The rear cover of a boxing robot's torso. Heights are above the waist's origin, depths behind its axis.

- It meets the chest cover in the plane of the axis, from 50 to 331 mm high; the torso is up to 217 mm wide there.
- The computer behind the frame reaches 65 mm back and gives off 25 W.
- Four frame bosses face rearward at 49 mm: 28 mm to each side at 102 mm height, 68 mm at 190 mm.
- Low in each flank the frame offers two M3 threads, 14 mm apart, around a point 14 mm back and 78 mm high, square to the flank.
- Shoulder drives, 57 mm across, leave at both sides. Their axes rise outward by 16°, and are 292 mm high at 100 mm from the middle.
- An 80 x 120 mm battery slides in from the left, centred at 179 mm.
- A carrying handle's bar has its front face 71 mm back, at 332 to 340 mm; fingers need 30 mm.
- The frame's top, at 323 mm, reaches 35 mm back. On it stands the neck's collar, 162 mm wide and 32 mm back, with the handle's two legs, 44 to 58 mm to each side and 31.5 mm back.
- The waist's flange, 98 mm wide and 43 mm back, lies under the frame at 56 to 60 mm; its screws' heads reach down to 51 mm.
- 4,000 a year; it takes falls.

A fall on the back calls for a tough plastic, and the double curve for a mould: PC-ABS, 2.2 mm thick, injection-moulded and painted. The mould opens straight to the rear, so all sides lean by 1.5° and the openings for shoulders, battery, neck and waist are cut back from the seam. The neck's opening reaches 34 mm back, which leaves 1 mm to the handle's legs at its rounded corners. At 33 mm it would clear them by only 0.1 mm, less than moulding and paint vary.

Under the handle the shell would leave no room for a hand. A scoop, 104 mm wide, sets its wall 38.5 mm behind the axis, 32.5 mm clear of the bar, and its floor slopes outward.

Four screws sit in hollow pillars that reach in to the frame's bosses. The flanks need their own screws near the seam, but those holes lie across the mould's opening. They are drilled and countersunk afterwards, which is cheaper than slides at this volume.

Six slots of 64 x 2.6 mm, three low and three high, let the computer's air through. Shallow grooves mark a panel and the foot.

The model, in CadQuery:

```python
"""Back shell."""

import math
import cadquery as cq

X, Y, Z = cq.Vector(1, 0, 0), cq.Vector(0, 1, 0), cq.Vector(0, 0, 1)
SHOULDER_OUT, SHOULDER_UP, SHOULDER_RISE = 100, 292, 16
SHOULDER_FACE = 4.5  # output face of the shoulder pitch drive, along its axis
DRAFT = 1.5
SLOPE = math.tan(math.radians(DRAFT))
COVER_WALL = 2.2
SEAM = 0.3  # between a cover and its neighbour
PANEL_SEAM = (1.4, 0.6)  # moulded into a cover: width, depth
CLEARANCE = {2: 2.4, 2.5: 2.9, 3: 3.4, 4: 4.5, 5: 5.5, 6: 6.6}  # ISO 273 medium
SUNK_HEAD = 2.24  # ISO 10642, in diameters
DRIVE_D = 57
PILLAR_FLOOR = 2.5
HEAD_ROOM = 6
TORSO = [
    (50, -72, 72, -60, 60, (5, 9), 0), (85, -81, 81, -66, 67, (4.6, 9), 0), (125, -90, 90, -71, 72, (4.2, 9), 0), (190, -100, 100, -72, 78, (4.2, 9), 0),
    (245, -108.5, 108.5, -70, 77, (4.2, 8), 0), (260, -108.5, 108.5, -68, 74, (4.6, 7), 0), (300, -99, 99, -60, 61, (5.6, 7), 0), (331, -90, 90, -50, 48, (7, 7), 0),
]
TORSO_ENDS = dict(start=5, end=7)
FRAME_TOP = 323
WAIST_FLANGE = (86, 98, 4)
BACK_FIXINGS = [(-49, y, z) for y, z in ((-28, 102), (28, 102), (-68, 190), (68, 190))]
FLANK_AT, FLANK_LEAN, FLANK_PITCH = (14, 78.9, 78), 14, 14  # two sunk screws low in each flank of the back shell: behind the seam, out, up
HEM = 58  # z of the seam round the back shell's foot
BACK_PLATE = [(56, 62), (75, 150), (80, 240), (68, 288)]  # (y, z) of the seam round it
BATTERY = (80, 120)
BATTERY_AT = 179
FINGER_SCOOP = (104, -38.5, 316)  # in the back shell, 32.5 clear of the handle's bar: width, x of its wall, z from which its floor slopes out


def rod(at, along, d, length, draft=0):
    """A round post or hole from a point; with draft it narrows on its way."""
    if not draft:
        return cq.Solid.makeCylinder(d / 2, length, at, along)
    return cq.Solid.makeCone(d / 2, d / 2 - length * math.tan(math.radians(draft)), length, at, along)


def pad(at, width, height, radius, depth, draft=DRAFT):
    """A block with round corners that runs backward from a point and narrows by the draft."""
    lean = depth * math.tan(math.radians(draft))
    near = cq.Sketch().rect(width, height).vertices().fillet(max(radius, 0.5))
    far = cq.Sketch().rect(width - 2 * lean, height - 2 * lean).vertices().fillet(max(radius - lean, 0.5))
    plane = cq.Plane(origin=at, xDir=(0, 1, 0), normal=(-1, 0, 0))
    return cq.Workplane(plane).placeSketch(near, far.moved(cq.Location((0, 0, depth)))).loft(ruled=True)


TIP = math.radians(78)  # a round end turns so far before it is closed flat


def section(row, slope):
    """The rear outline of a row. Fullness: 2 an ellipse, 3 full, 8 nearly square. It leans in from the widest line by the draft."""
    s, u0, u1, v0, _, _, below, mid, closing = row
    centre, half, high = (u0 + u1) / 2, (u1 - u0) / 2, v0 - mid
    lean, corner = min(slope * abs(high), 0.5 * half), 2 ** (-1 / below)
    far = 1 - 0.208 * ((1 - corner) / 0.293) ** 2.5
    near = (16 * corner - 5 - 6 * far) / 4
    quarter = [(1, 0), (1, near), (far, far), (near, 1), (0, 1)]
    left, right = (
        [cq.Vector(mid + high * b, centre + way * a * (half - lean * b), s + closing * SLOPE * high * b) for a, b in quarter]
        for way in (1, -1)
    )
    return cq.Wire.assembleEdges([
        cq.Edge.makeBezier(left),
        cq.Edge.makeBezier(right[::-1]),
        cq.Edge.makeLine(right[0], left[0]),
    ])


def between(rows, s):
    """The row at s, on curves that pass through the given ones and never overshoot them."""
    rates = [[(v - u) / (b[0] - a[0]) for u, v in zip(a, b)] for a, b in zip(rows, rows[1:])]
    slopes = [rates[0], *([2 * p * q / (p + q) if p * q > 0 else 0 for p, q in zip(a, b)] for a, b in zip(rates, rates[1:])), rates[-1]]
    k = sum(row[0] < s for row in rows[1:-1])
    h = rows[k + 1][0] - rows[k][0]
    t = (s - rows[k][0]) / h
    return [(1 + 2 * t) * (1 - t) ** 2 * a + t * (1 - t) ** 2 * h * p + t * t * (3 - 2 * t) * b + t * t * (t - 1) * h * q for a, b, p, q in zip(rows[k], rows[k + 1], slopes[k], slopes[k + 1])]


def neighbours(rows):
    return [(rows[max(k - 1, 0)], rows[min(k + 1, len(rows) - 1)]) for k in range(len(rows))]


def laid(rows, wall=0, start=None, end=None):
    """Rows at even steps. An end is the depth of the round edge about its flat."""
    rows = [(*r[:5], *r[5], r[6]) for r in rows]
    rows = [
        (r[0], *(r[i] + wall * math.hypot(1, (b[i] - a[i]) / (b[0] - a[0])) * (1 if i % 2 else -1) for i in range(1, 5)), *r[5:])
        for r, (a, b) in zip(rows, neighbours(rows))
    ]
    first, last = rows[0][0] + (start or 0), rows[-1][0] - (end or 0)
    lead, tail = (max(1.5 * how, (last - first) / 3) if how else 0 for how in (start, end))
    count, out = 16 + 6 * bool(start) + 6 * bool(end), []
    for i in range(count):
        run = first - lead + i * (last + tail - first + lead) / (count - 1)
        way, how, part = 0, wall, 0
        if start and run < first:
            way, how, part = -1, start, (first - run) / lead
        elif end and run > last:
            way, how, part = 1, end, (run - last) / tail
        depth, angle = (how - wall) / math.sin(TIP), TIP * part
        s, u0, u1, v0, v1, above, below, mid = between(rows, min(max(run, first), last) + way * depth * math.sin(angle))
        edge = depth * (1 - math.cos(angle))
        out.append((s, u0 + edge, u1 - edge, v0 + edge, v1 - edge, above, below, mid, way * part))
    return out


def body(rows, wall=0, **ends):
    """A smooth solid through rows, behind their widest line. With wall: the room inside."""
    rows = [(*r[:7], r[7] + bool(wall), r[8]) for r in laid(rows, wall, **ends)]
    steep = [min(math.hypot(1, max(abs(b[1] - a[1]), abs(b[2] - a[2])) / (b[0] - a[0])), 4) for a, b in neighbours(rows)]
    return cq.Workplane(obj=cq.Solid.makeLoft([section(r, SLOPE * s) for r, s in zip(rows, steep)]))


def screw_well(at, way, grow=0):
    return rod(cq.Vector(at) + way * (PILLAR_FLOOR - grow), way, HEAD_ROOM + 2 * grow, 110, -0.8)


def panel_seam(outline, inside):
    """The groove round a panel of a rear cover."""
    width = PANEL_SEAM[0]
    points = [*outline, *((-y, z) for y, z in outline[::-1])]
    plane = cq.Workplane("YZ", origin=(-20, 0, 0))
    panel = plane.polyline(points).close().extrude(-70).edges("|X").fillet(8)
    inner = plane.polyline(points).close().offset2D(-width).extrude(-70).edges("|X").fillet(8 - width)
    return panel.cut(inner).cut(inside)


def finger_scoop(grow=0):
    width, x, z = FINGER_SCOOP
    scoop = pad((x + grow, 0, z), width + 2 * grow, 100, 2, 50, -4)
    floor = cq.Plane(origin=cq.Vector(x, 0, z) + (X - Z).normalized() * grow, xDir=Y, normal=X - Z)
    return scoop.cut(cq.Workplane(floor).rect(1200, 1200).extrude(600))


def make_torso_shell():
    """The back."""
    rows = [(*row[:6], row[6] - SEAM / 2) for row in TORSO]
    shell = body(rows, **TORSO_ENDS).cut(body(rows, COVER_WALL, **TORSO_ENDS))

    # openings for the shoulders, the waist and the battery
    rise = math.radians(SHOULDER_RISE)
    for way in (1, -1):
        axis = cq.Vector(0, way * math.cos(rise), math.sin(rise))
        at = cq.Vector(0.4, way * SHOULDER_OUT, SHOULDER_UP) + axis * (SHOULDER_FACE - 12)
        shell = shell.cut(cq.Workplane(obj=rod(at, axis, DRIVE_D + 2.4, 30)))
    shell = shell.cut(pad((1, 0, 49), WAIST_FLANGE[1] + 2, 12, 1, WAIST_FLANGE[0] / 2 + 1, 1))
    shell = shell.cut(pad((1, 100, BATTERY_AT), 60, BATTERY[1] + 2.4, 1, BATTERY[0] / 2 + 2, 1))
    collar = [(z, -82, 82, -34, 31, (3.5, 5), 1) for z in (FRAME_TOP - 1, FRAME_TOP + 20)]  # its rear corners pass the handle's legs with 1 mm
    shell = shell.cut(body(collar))

    room = body(rows, COVER_WALL / 2, **TORSO_ENDS)
    width, depth = PANEL_SEAM
    inside = body(rows, depth, **TORSO_ENDS)
    shell = shell.union(finger_scoop(COVER_WALL).intersect(room))
    shell = shell.cut(finger_scoop()).cut(panel_seam(BACK_PLATE, inside))

    # the hollow pillars in which the screws are sunk
    way = X * -1
    for at in BACK_FIXINGS:
        pillar = screw_well(at, way, PILLAR_FLOOR - 0.8).moved(cq.Location(way * -0.8))
        shell = shell.union(cq.Workplane(obj=pillar).intersect(room))
    for at in BACK_FIXINGS:
        shell = shell.cut(cq.Workplane(obj=screw_well(at, way)))
        shell = shell.cut(cq.Workplane(obj=rod(cq.Vector(at), way, 3.3, PILLAR_FLOOR + 1, 1)))

    for z in (69, 76, 83, 266, 273, 280):  # the computer's air
        shell = shell.cut(pad((-56, 0, z), 64, 2.6, 1.2, 75, -1))
    hem = cq.Workplane("XY", origin=(0, 0, HEM)).box(1200, 1200, width)
    return shell.cut(hem.cut(inside))


def make_back_shell():
    shell = make_torso_shell()
    d, depth, sink = CLEARANCE[3], COVER_WALL + 1, round(3 * SUNK_HEAD + 0.4, 2)
    drill = (
        cq.Workplane("XZ")
        .polyline([(0, 0), (sink / 2, 0), (d / 2, (sink - d) / 2), (d / 2, depth), (0, depth + 0.3 * d)])
        .close()
        .revolve(360, (0, 0, 0), (0, 1, 0))
        .val()
    )
    lean, draft = math.radians(FLANK_LEAN), math.radians(DRAFT)
    x, y, z = FLANK_AT
    for way in (1, -1):
        out = cq.Vector(-math.sin(draft) * math.cos(lean), way * math.cos(draft) * math.cos(lean), -math.sin(lean))
        along = cq.Vector(math.cos(draft), way * math.sin(draft), 0)
        for k in (1, -1):
            at = cq.Vector(-x, way * y, z) + along * (k * FLANK_PITCH / 2) + out * 0.2
            place = cq.Plane(origin=at, xDir=along, normal=out * -1).location
            shell = shell.cut(cq.Workplane(obj=drill.moved(place)))
    return shell


result = make_back_shell()
```
